Six electronic units of a survey drone share one carrier, which a technician lifts out through a hatch. It stands on four rubber mounts with M3 threads, 44 mm either side of the centre line, at 0 and 223 mm aft of the front pair. The flight computer stands on four pressed-in standoffs, 75 × 55 mm apart, centred at 41 mm.

The boxes have two M3 holes each, in line fore and aft. Two receivers of 40 × 50 mm are at 115 mm, 43 mm either side, with holes 38 mm apart. A radio of 36 × 56 mm lies between them, holes 44 mm apart. At 185 mm are a video computer of 58 × 64 mm, 32 mm to the right, and a modem of 50 × 64 mm, 34 mm to the left, both with holes 52 mm apart.

Together they weigh about 0.3 kg and give off some 20 W. A frame stands at 233 mm; the hull leaves 80 mm to each side. Make 40 a year.

At 3 g the units pull with only about 9 N, so stiffness and heat matter more than strength. A flat sheet of 1.5 mm 5052 aluminium spreads the 20 W and needs no bends. It is cut by laser and anodised.

The outline is 132 × 240 mm with 8 mm corners, and it ends 1 mm short of the frame. Holes of 3.4 mm take the screws of the mounts and the boxes. Four holes of 4.2 mm take the computer's standoffs.

What remains is opened up to save weight. Each box has a window under it, 10 mm narrower and 24 mm shorter than the box, so its edges and both screw places still rest on metal and pass their heat on. A window of 58 × 42 mm lies under the computer, and three more fill the space around it. The strips between the windows tie all four mounts together.

CAD program (FreeCAD, mm):

```python
"""Avionics tray: x to the left, y aft; the front pair of mounts, the brief's 0, lies at y = 263."""

import FreeCAD as App
import Part
from FreeCAD import Vector

TRAY = 1.5
AVIONICS_TRAY = (132, 240, 375)
AVIONICS_DAMPERS = [(x, y) for y in (263, 486) for x in (-44, 44)]
FLIGHT_BOARD = (84, 64, 304)
BOARD_EDGE = 4.5
BOXES = {"receiver": (40, 50, 13), "radio": (36, 56, 16), "video": (58, 64, 24), "modem": (50, 64, 16)}
AVIONICS_BOXES = [("receiver", 43, 378), ("receiver", -43, 378), ("radio", 0, 378), ("video", -32, 448), ("modem", 34, 448)]
CUT = 3 * TRAY


def circles(d, spots):
    return [Part.makeCylinder(d / 2, CUT, Vector(x, y, -CUT / 2)) for x, y in spots]


def window(x, y, width, length, radius, thick=CUT):
    block = Part.makeBox(width, length, thick, Vector(x - width / 2, y - length / 2, -thick / 2))
    corners = [e for e in block.Edges if e.BoundBox.ZLength > thick / 2]
    return block.makeFillet(radius, corners)


def board_holes(board):
    return [(i * (board[0] / 2 - BOARD_EDGE), j * (board[1] / 2 - BOARD_EDGE)) for j in (-1, 1) for i in (-1, 1)]


def box_holes(kind):
    return [(0, j * (BOXES[kind][1] / 2 - 6)) for j in (-1, 1)]


def shifted(spots, dx, dy):
    return [(x + dx, y + dy) for x, y in spots]


def make_avionics_tray():
    width, length, middle = AVIONICS_TRAY
    tray = window(0, middle, width, length, 8, TRAY)

    cuts = circles(3.4, AVIONICS_DAMPERS + [spot for kind, x, y in AVIONICS_BOXES for spot in shifted(box_holes(kind), x, y)])
    cuts += circles(4.2, shifted(board_holes(FLIGHT_BOARD), 0, FLIGHT_BOARD[2]))
    cuts.append(window(0, FLIGHT_BOARD[2], FLIGHT_BOARD[0] - 26, FLIGHT_BOARD[1] - 22, 8))
    for kind, x, y in AVIONICS_BOXES:
        cuts.append(window(x, y, BOXES[kind][0] - 10, BOXES[kind][1] - 24, 6))
    for x in (-52, 52):
        cuts.append(window(x, FLIGHT_BOARD[2] + 4, 14, 70, 6))
    cuts.append(window(0, AVIONICS_DAMPERS[0][1] + 5, 56, 14, 6))
    return tray.cut(cuts)


result = make_avionics_tray()
Part.show(result)
```
